- Closes one end of a loudspeaker's treble carrier and ties it to the cabinet; one at the top, one at the bottom.
- Datum: x from the centre, y back from the front, depth from the cabinet's outer face, with which it must lie flush.
- Two upright posts end 13 mm deep. Each has 4.1 mm dowel holes, 9 deep, at (±40.5, 142) and (±79, 221).
- Cabinet panel starts at y 230. A slot in it, from 6 to 13 mm deep, reaches y 244.6 and x ±83. Screws, M5, come through the panel at x 0, ±32, ±64, y 237.5.
- Swinging horn walls: round knuckles of 11 mm radius about (±21, 120); edges from (±43, 131) to (±116, 227).
- The 25.4 mm sound slot between the posts must be closed at its end.
- The carrier slides in from the front.
- Handling knocks, rain. 400 a year.

One plate does the closing and the tying. It is 12 mm thick under a flush face, so it stops 1 mm short of the posts. Four dowels a cap locate it sideways, and the screws can draw it up to the cabinet without binding on post ends.

At the rear it thins to a tongue 6 mm thick and 150 wide, which slides into the 7 mm slot. A 1.5 mm chamfer helps it in blind. Five M5 threads in the tongue take the panel's screws. Aluminium holds such short threads where plywood or plastic would strip.

The sides run parallel to the horn walls' edges with a 1 mm gap. At the front a nose reaches between the knuckles and covers the end of the sound slot. It is hollowed to 12 mm radius, again 1 mm clear.

Outline and tongue are milled from plate; threads and dowel holes are drilled in a jig.

CAD program (CadQuery, mm):

```python
"""Carrier cap. z = 0 is its inner face, 12 mm deep; z runs outward to the flush face at z = 12."""

import math
import cadquery as cq

SIDES = (-1, 1)
PLY = 15
POCKET_Y = 230
HINGE = (21, 120)
DOWELS = ((40.5, 142), (79, 221))
CAP_THICK, CAP_NOSE, TONGUE, TONGUE_SCREW_PITCH = 12, 10, (75, 6), 32
TONGUE_REACH = 14
TONGUE_LEAD = 1.5
FACE_OFFSET = 11
SEAM = ((43, HINGE[1] + FACE_OFFSET), (116, 227))


def go(point, angle, distance, left=0):
    """The point that lies a distance ahead of another in a direction, and so far to the left."""
    c, s = math.cos(math.radians(angle)), math.sin(math.radians(angle))
    return point[0] + distance * c - left * s, point[1] + distance * s + left * c


def meet(p, a, q, b):
    """Where the line through p at angle a crosses the line through q at angle b."""
    ux, uy = go((0, 0), b, 1)
    return go(p, a, ((q[0] - p[0]) * uy - (q[1] - p[1]) * ux) / math.sin(math.radians(b - a)))


def heading(p, q):
    return math.degrees(math.atan2(q[1] - p[1], q[0] - p[0]))


def x_at(point, angle, y):
    return meet(point, angle, (0, y), 0)[0]


def both(half):
    """An outline from its right half."""
    return [*half, *((-x, y) for x, y in reversed(half) if x)]


def drilled(places, d, depth):
    return cq.Workplane("XY").pushPoints(places).circle(d / 2).extrude(depth)


BULKHEAD_Y = POCKET_Y + PLY / 2
TONGUE_SCREWS = [(k * TONGUE_SCREW_PITCH, BULKHEAD_Y) for k in range(-2, 3)]

slope = heading(*SEAM)
edge, front, rear = (go(SEAM[0], slope, 0, 1), slope), SEAM[0][1] + 1, POCKET_Y - 0.3
outline = both([(x_at(*edge, front), front), (x_at(*edge, rear), rear), (TONGUE[0], rear), (TONGUE[0], POCKET_Y + TONGUE_REACH)])

# a nose between the knuckles closes the end of the HF slot
knuckle = front - HINGE[1]
nose_y = front - CAP_NOSE
nose_x = HINGE[0] - math.sqrt(knuckle**2 - (nose_y - HINGE[1]) ** 2)
mid_x, mid_y = go(HINGE, 135, knuckle)

cap = (
    cq.Workplane("XY")
    .moveTo(nose_x, nose_y)
    .threePointArc((mid_x, mid_y), (HINGE[0], front))
    .polyline(outline, includeCurrent=True)
    .lineTo(-HINGE[0], front)
    .threePointArc((-mid_x, mid_y), (-nose_x, nose_y))
    .close()
    .extrude(CAP_THICK)
)
cap = (
    cap.edges("|Z")
    .filter(lambda e: abs(e.Center().y - front) < 0.1 and abs(e.Center().x) > HINGE[0] + 1)
    .fillet(5)
)
cap = (
    cap.edges("|Z")
    .edges(cq.selectors.BoxSelector((-TONGUE[0] - 1, rear - 1, -1), (TONGUE[0] + 1, rear + 1, CAP_THICK + 1)))
    .fillet(6.5)
)
cap = cap.cut(
    cq.Workplane("XY", origin=(0, rear, TONGUE[1]))
    .box(4 * TONGUE[0], 2 * PLY, CAP_THICK, centered=(True, False, False))
)
cap = cap.faces(">Y").edges("|X").chamfer(TONGUE_LEAD)
cap = cap.cut(drilled(TONGUE_SCREWS, 5, TONGUE[1]))
cap = cap.cut(drilled([(s * x, y) for s in SIDES for x, y in DOWELS], 4, 8))

result = cap
```
